A depth camera rides above a robot's hand and looks down along it at the box being picked. It hangs between two identical side pieces; please design that piece.

Datum: the tool changer's front face and the hand's axis, x forward, y up. A mounting block 42 mm wide sits on the changer from x −39.5 to −6.5, y 32 to 43, with M3 threads in each side at (−35, 37.5) and (−11, 37.5). The camera is also 42 mm wide, 42 mm high and 30 mm deep. Its centre is at (−12, 69), tilted 15° nose down, with M3 threads in each side at (−19.5, 83.4) and (−25.7, 60.3).

Keep behind x 0 so the view stays open, and below y 100. If the camera catches a shelf, the wrist can press it with 150 N, shared by the two pieces. 600 a year.

Block and camera have the same width, so a flat plate on each side joins them with no bends or spacers. Four holes in one plate also give the 15° tilt. The screws have 0.4 mm of play over 24 mm, which leaves up to 1° at the block and 1° at the camera, so the camera's aim must be calibrated once the screws are tight.

It is laser-cut from 3 mm 6061-T6, tumbled to take off the burr, and painted. All four holes are 3.4 mm for M3 screws, and the same plate serves left and right.

The outline wraps the four holes and stays between x −54 and −2, so the plate stays behind the changer's face, and it ends below y 94. Corners are rounded by 3 mm.

When the camera catches a shelf, each plate takes 75 N up to 55 mm above the block's screws, or 4.1 N m. The plate is 48 mm wide just above the block. Loaded on edge, it sees 4,100 / (3 × 48² / 6) = 3.6 MPa. Pressed sideways, it bends across its thickness, and with its half of the load that is 4,100 / (48 × 3² / 6) = 57 MPa; 6061-T6 yields at about 240 MPa. Strength would allow 2 mm sheet, at 128 MPa; 3 mm keeps the camera steady and gives the screw heads a firm seat.

The part in CadQuery (millimetres):

```python
"""Camera cheek."""

import cadquery as cq

CLEAR = {2.5: 2.9, 3: 3.4, 4: 4.5, 5: 5.5, 6: 6.6, 8: 9}
CHEEK_T = 3
CHEEK = ((-54, 36), (-39, 78), (-30, 94), (-17, 90), (-4, 83), (-2, 33), (-40, 33))
CHEEK_SCREWS = ((-35, 37.5), (-11, 37.5))
CAMERA_AT = (-12, 69)
CAMERA_TILT = 15
CAMERA_SCREWS = ((-11, 12), (-11, -12))
CAMERA_PLACE = cq.Location(cq.Vector(*CAMERA_AT), cq.Vector(0, 0, 1), -CAMERA_TILT)
CHEEK_HOLES = [
    *CHEEK_SCREWS,
    *[(CAMERA_PLACE * cq.Location(cq.Vector(*p))).toTuple()[0][:2] for p in CAMERA_SCREWS],
]

cheek = (
    cq.Workplane("XY")
    .polyline(CHEEK)
    .close()
    .extrude(CHEEK_T)
    .edges("|Z")
    .fillet(3)
    .faces(">Z")
    .workplane(origin=(0, 0, 0))
    .pushPoints(CHEEK_HOLES)
    .hole(CLEAR[3])
)

result = cheek
```
